Drive wheel for a rubber track, to run in sand all day. The track has 72 mm pitch and steel cores. Between them are windows 40 mm long and 30 mm wide, through a carcass 22 mm thick whose cords lie 10 mm from its inner face. To run at the right speed the wheel needs 11 teeth.

It is centred on a hub of 66 mm diameter and bolted against the hub's 128 mm flange by five M10 bolts on a 104 mm circle. Peak torque is 440 N m. Sand that gets between wheel and track must find a way out. We fit 240 a year, and dealers will replace them when worn.

Eleven pitches of 72 mm make a pitch circle of 126 mm radius at the cords. They lie 10 mm into the carcass, so the track rests on a rim of 116 mm radius. The teeth stand 19 mm above it and end inside the 22 mm carcass. They taper from about 31 mm at the rim to 16 mm at the tip, with rounded corners, and are about 23 mm wide at the cords, so they enter the 40 mm windows freely.

At peak, one tooth may take 440 / 0.126 = 3.5 kN. On a root of 31 x 15 mm that is some 15 N/mm² in bending, so wear decides the material, not strength. I use 450 HB plate, cut by laser with every hole in the same pass. Its 15 mm thickness leaves 7.5 mm on each side in the window. Five 36 mm holes between the bolts let sand fall through.

The model, in FreeCAD:

```python
"""Sprocket."""

import math
import FreeCAD as App
import Part
from FreeCAD import Vector

CLEAR = {3: 3.4, 4: 4.5, 5: 5.5, 6: 6.6, 8: 9, 10: 11, 12: 13.5}  # ISO 273 clearance holes
WELD_GAP = 0.3  # play on the diameter between the hub and the cut hole; nothing is welded here
SPROCKET_R, SPROCKET_TEETH, SPROCKET_T, TOOTH_H = 116, 11, 15, 19
SPROCKET_HUB_D = 66
SPROCKET_PCD = 104
SPROCKET_BOLTS = 5


def circle_of(d, count, start=0):
    return [(d / 2 * math.cos(a), d / 2 * math.sin(a)) for k in range(count) for a in [math.radians(start + k * 360 / count)]]


def rounded(corners):
    """A polygon through (u, v) or (u, v, radius)."""
    points, arcs = [Vector(c[0], c[1], 0) for c in corners], []
    for k, c in enumerate(corners):
        p, r = points[k], c[2] if len(c) > 2 else 0
        a, b = (points[k - 1] - p).normalize(), (points[(k + 1) % len(points)] - p).normalize()
        half = math.acos(max(-1, min(1, a.dot(b)))) / 2
        arcs.append([p + a * (r / math.tan(half)), p + (a + b).normalize() * (r / math.sin(half) - r), p + b * (r / math.tan(half))] if r else [p])
    edges = []
    for arc, following in zip(arcs, arcs[1:] + arcs[:1]):
        edges += [Part.Arc(*arc).toShape()] if len(arc) == 3 else []
        edges.append(Part.LineSegment(arc[-1], following[0]).toShape())
    return Part.Face(Part.Wire(edges))


def holes(points, d):
    return [Part.makeCylinder(d / 2, SPROCKET_T, Vector(u, v, 0)) for u, v in points]


tooth = rounded([(-4, -17), (TOOTH_H, -8, 5), (TOOTH_H, 8, 5), (-4, 17)]).extrude(Vector(0, 0, SPROCKET_T))
tooth = tooth.translated(Vector(SPROCKET_R, 0, 0))
teeth = [tooth.rotated(Vector(0, 0, 0), Vector(0, 0, 1), k * 360 / SPROCKET_TEETH) for k in range(SPROCKET_TEETH)]

sprocket = Part.makeCylinder(SPROCKET_R, SPROCKET_T).multiFuse(teeth).removeSplitter()
sprocket = sprocket.cut(
    [Part.makeCylinder((SPROCKET_HUB_D + WELD_GAP) / 2, SPROCKET_T)]
    + holes(circle_of(SPROCKET_PCD, SPROCKET_BOLTS), CLEAR[10])
    + holes(circle_of(160, SPROCKET_BOLTS, 180 / SPROCKET_BOLTS), 36)  # sand falls through these
)

result = sprocket
Part.show(result)
```
